- First driving gear of a servo, fixed on the motor shaft.
- Shaft: hardened steel, 1 mm, its last 1.4 mm knurled to 1.1 mm. It ends 2.35 mm above the motor's mounting face.
- Driven wheel: 38 teeth, module 0.3, 20°, profile shift −0.75, at 6.9 mm centres. Its teeth lie 1.4 to 2.25 mm above the mounting face. Ratio 4.75:1.
- Room: a 3.6 mm bore round the shaft, from the motor's nose at 0.8 mm to a ceiling at 2.55 mm.
- Load: 14 mN·m when stalled, for seconds; 28,200 rpm running, greased.
- 12,000 a year.

A ratio of 4.75 to a 38-tooth wheel means 8 teeth. So few would be undercut, so the profile is shifted by 0.54, just past the 0.53 that eight teeth need. The tips are turned down to 3.26 mm, which keeps a land on them and fits the 3.6 mm room.

The bore is drilled to 1 mm, and the shaft's 1.1 mm knurl cuts its own grip on the way in. That only works if the pinion is softer than the shaft, so I use 42CrMo4 tempered as sold and do not harden it after hobbing. The teeth can bear that: 14 mN·m at 1.2 mm radius is 12 N.

Between bore and tooth root 0.49 mm of metal remains. The pinion is 1.4 mm long, the length of the knurl, and overlaps the wheel's teeth at both ends. A small chamfer at the bore leads the shaft in.

The part in OpenSCAD (millimetres):

```openscad
/* Motor pinion, drawn from its lower end: z = 0 lies 0.95 mm above the motor's mounting face. */

$fn = 96;

EDGE_BREAK = 0.2;

// Involute teeth, one of them on +X; the tips are turned down by topping x module.
module_size = 0.3;
teeth = 8;
shift = 0.54;
topping = 0.11;
pressure_angle = 20;

pitch_d = module_size * teeth;
tip_d = module_size * (teeth + 2 + 2 * shift - 2 * topping);
root_d = module_size * (teeth - 2.5 + 2 * shift);

MOTOR_PINION_FACE = 1.4;
MOTOR_SHAFT_D = 1;

flank_steps = 20;
root_steps = 24;
eps = 0.01;

base = pitch_d / 2 * cos(pressure_angle);
root = root_d / 2;
tip = tip_d / 2 + 0.02;
thickness = module_size * (PI / 2 + 2 * shift * tan(pressure_angle));
foot = root + module_size / 4;
start = max(foot, base);

function polar(radius, angle) = radius * [cos(angle), sin(angle)];

// Involute function, in degrees
function involute(angle) = tan(angle) * 180 / PI - angle;

function flank(radius, side) =
    let (
        roll = acos(min(base / radius, 1)),
        half_tooth = thickness / pitch_d * 180 / PI + involute(pressure_angle) - involute(roll)
    )
    polar(radius, side * (180 / teeth - half_tooth));

function flank_radius(k) = start + (tip - start) * pow(k / flank_steps, 1.5);

// A gap between two teeth, on +X: two involute flanks and a round root.
module tooth_gap() {
    corner = flank(foot, 1);
    depth = corner.x - root;
    root_r = (depth * depth + corner.y * corner.y) / (2 * depth);
    half_arc = atan2(corner.y, root_r - depth);

    polygon(concat(
        [for (i = [0 : root_steps])
            let (a = half_arc * (2 * i / root_steps - 1))
            [root + root_r * (1 - cos(a)), root_r * sin(a)]],
        [for (k = [(start > foot ? 0 : 1) : flank_steps]) flank(flank_radius(k), 1)],
        [[tip + module_size, 0]],
        [for (k = [flank_steps : -1 : (start > foot ? 0 : 1)]) flank(flank_radius(k), -1)]
    ));
}

// All the gaps between the gear's teeth
module tooth_gaps() {
    for (i = [0 : teeth - 1])
        rotate((i + 0.5) * 360 / teeth)
            tooth_gap();
}

module pinion() {
    difference() {
        linear_extrude(MOTOR_PINION_FACE)
            difference() {
                circle(d = tip_d);
                tooth_gaps();
                circle(d = MOTOR_SHAFT_D);
            }

        // Chamfer at the lower end of the bore
        translate([0, 0, -eps])
            cylinder(
                h = EDGE_BREAK + 2 * eps,
                r1 = MOTOR_SHAFT_D / 2 + EDGE_BREAK + eps,
                r2 = MOTOR_SHAFT_D / 2 - eps
            );
    }
}

pinion();
```
